A belt-driven gear unit hangs from this upright bracket, which stands on a machine ledge 15 mm deep and holds the output axis 92 mm above it. Behind it lies a flat steel adapter with eight M6 threads on Ø100 about the axis, the first level with it; a pilot of Ø84.91 stands 14 mm out of the adapter and centres the bracket. The shaft brings 3,700 N along the axis and 2,230 N across it, 49 mm ahead of the adapter's face. The belt pulls to one side, where the ledge is free to 145 mm from the axis; the other side has 70 mm, and there are 78 mm above the axis. The ledge is drilled to suit. The bracket may weigh 1 kg, and 100 are needed a year.

The ledge leaves no room for a flat foot, so the bracket is a 12 mm plate on edge. Steel would weigh 1.84 kg; 7075-T6 weighs 0.66 kg. It is routed from plate whose faces stay as rolled.

The tilt at the ledge is 3,700 × 0.092 + 2,230 × 0.043 = 436 N m. Ten M8 of grade 10.9 in the base edge press with 225 kN and keep a 12 mm strip shut up to 225 × 12/6 = 450 N m. They need a long base: 190 mm, with 130 on the belt's side and 60 on the other. Threads are 18 mm deep, 15 mm apart, with 2 mm of metal on each side. Two Ø6 dowel holes 105 mm apart fix the position.

The bore is Ø85 H8, which the pilot passes with 2 mm to spare. The eight Ø6.6 holes are plain, so no thread round the bore is in aluminium. The upper corner on the belt's side is cut away.

The model, in CadQuery:

```python
"""Bracket.

The origin lies on the output axis, in the plate's front face; z points toward the output, y up, and -x to the belt's side.
"""

import math
import cadquery as cq

EDGE = 0.5
DRILL_POINT = 140
PITCH = {4: 0.7, 5: 0.8, 6: 1, 8: 1.25, 10: 1.5}
TAP_DRILL = {4: 3.3, 5: 4.2, 6: 5, 8: 6.8, 10: 8.5}
CLEARANCE = {4: 4.5, 5: 5.5, 6: 6.6, 8: 9}
DRILL_PAST = 2.5  # pitches of drilled hole under a blind thread
REAM_STOCK = 0.2
REAM_SHORT = 0.7
AXIS_HEIGHT = 92
PLATE_T = 12
PLATE_MARGIN = 60
PLATE_TAIL = 130
PLATE_KNEE = 80
PLATE_CORNER_R = 1
BRACKET_M = 6
BRACKET_SCREWS = 8
BRACKET_PCD = 100
FOOT_M, FOOT_PLACES, FOOT_PITCH, FOOT_THREAD = 8, 12, 15, 18
FOOT_DOWEL_PLACES, FOOT_DOWEL_D, FOOT_DOWEL_DEPTH = (0, 7), 6, 12  # counted from the tail; H7 for ISO 2338 pins
PILOT_D = 85


def point_length(d, point=DRILL_POINT):
    return d / 2 / math.tan(math.radians(point / 2))


def drilled_depth(m, thread):
    return thread + DRILL_PAST * PITCH[m]


def drilled(d, depth, mouth):
    """The room of a blind hole from z = 0 down, with the drill's point; mouth: the corners of its wider part."""
    corners = [(0, 0), *mouth, (d, -depth), (0, -depth - point_length(d))]
    half = [(diameter / 2, z) for diameter, z in corners]
    return cq.Workplane("XZ").polyline(half).close().revolve(360, (0, 0), (0, 1)).val()


def tapped(m, thread):
    return drilled(TAP_DRILL[m], drilled_depth(m, thread), [(m, 0), (m, -thread), (TAP_DRILL[m], -thread)])


def reamed(depth, d):
    return drilled(d - REAM_STOCK, depth + REAM_SHORT, [(d, 0), (d, -depth), (d - REAM_STOCK, -depth)])


BRACKET_OUTLINE = [(PLATE_MARGIN, -AXIS_HEIGHT), (PLATE_MARGIN, PLATE_MARGIN), (-PLATE_MARGIN, PLATE_MARGIN),
                   (-PLATE_TAIL, PLATE_KNEE - AXIS_HEIGHT), (-PLATE_TAIL, -AXIS_HEIGHT)]
FOOT_STATIONS = [(PLATE_MARGIN - PLATE_TAIL) / 2 + FOOT_PITCH * (k - (FOOT_PLACES - 1) / 2) for k in range(FOOT_PLACES)]
FOOT_DOWELS = [FOOT_STATIONS[k] for k in FOOT_DOWEL_PLACES]
FOOT_SCREWS = [x for x in FOOT_STATIONS if x not in FOOT_DOWELS]

under_base = cq.Workplane("XZ", origin=(0, -AXIS_HEIGHT, -PLATE_T / 2))
screw_hole = tapped(FOOT_M, FOOT_THREAD)
dowel_hole = reamed(FOOT_DOWEL_DEPTH, FOOT_DOWEL_D)

bracket = (
    cq.Workplane("XY")
    .polyline(BRACKET_OUTLINE).close()
    .extrude(-PLATE_T)
    .edges("|Z").fillet(PLATE_CORNER_R)
    .faces(">Z").workplane(origin=(0, 0, 0))
    .hole(PILOT_D)
    .edges("%CIRCLE").edges(cq.selectors.RadiusNthSelector(-1)).chamfer(EDGE)
    .faces(">Z").workplane(origin=(0, 0, 0))
    .polarArray(BRACKET_PCD / 2, 0, 360, BRACKET_SCREWS)
    .hole(CLEARANCE[BRACKET_M])
    .copyWorkplane(under_base)
    .pushPoints([(x, 0) for x in FOOT_SCREWS])
    .cutEach(lambda loc: screw_hole.moved(loc), True)
    .copyWorkplane(under_base)
    .pushPoints([(x, 0) for x in FOOT_DOWELS])
    .cutEach(lambda loc: dowel_hole.moved(loc), True)
)

result = bracket
```
